Fifteen bearings a year are needed for the tow lugs of underwater bodies, where a stainless pin of 24.96 mm diameter swings slowly through 75° under a pull of up to 20 kN. Each sits in a 30 mm hole through 20 mm stainless plate; a lug has three, and the one in use lies between two thrust washers of 36 mm outside diameter that run against the plate's faces. It works in sea water without grease and must not let the pin seize after months of soaking.

Sea water has to be the lubricant, so the bush is turned from cotton-phenolic laminate, which runs wet and keeps the stainless pin off the stainless plate.

It is as long as the plate is thick, 20 mm, and while the pin is in it the thrust washers stop it from walking out. The outside is 30.1 mm, a 0.1 mm press fit. The bore is turned to 25.3 mm because it shrinks twice: pressing closes it by about 0.1 mm, and swelling in water by as much again. About 0.14 mm of clearance to the pin remains.

Chamfers of 0.5 mm at all four edges help it into the hole and the pin into the bore. They leave 19 mm of bearing length, so 20 kN presses with 20,000 / (25 × 19) = 42 MPa. That is high for continuous running. The pin only swings slowly, but wear should be checked.

The part in FreeCAD (millimetres):

```python
"""Tow bush. Water-lubricated, one in each hole of the lug. Pressing closes its bore by 0.1, and water by as much again; the thrust washers keep it from walking out."""

import FreeCAD as App
import Part
from FreeCAD import Vector

LUG_T = 20
PIN_D = 25
BUSH_D = 30
BUSH_TIGHT = 0.1


def half_section(points):
    """The (radius, z) outline of a turned piece."""
    corners = [Vector(r, 0, z) for r, z in points]
    return Part.Face(Part.makePolygon(corners + corners[:1]))


def sleeve_outline(bore, outside, length, lead=0.5):
    return [(bore / 2 + lead, 0), (outside / 2 - lead, 0), (outside / 2, lead), (outside / 2, length - lead),
            (outside / 2 - lead, length), (bore / 2 + lead, length), (bore / 2, length - lead), (bore / 2, lead)]


RUNNING_BORE, BUSH_SWELL = PIN_D + 0.2, 0.1
BUSH = (RUNNING_BORE + BUSH_SWELL, BUSH_D + BUSH_TIGHT, LUG_T)

bush = half_section(sleeve_outline(*BUSH)).revolve(Vector(0, 0, 0), Vector(0, 0, 1), 360)

result = bush
Part.show(result)
```
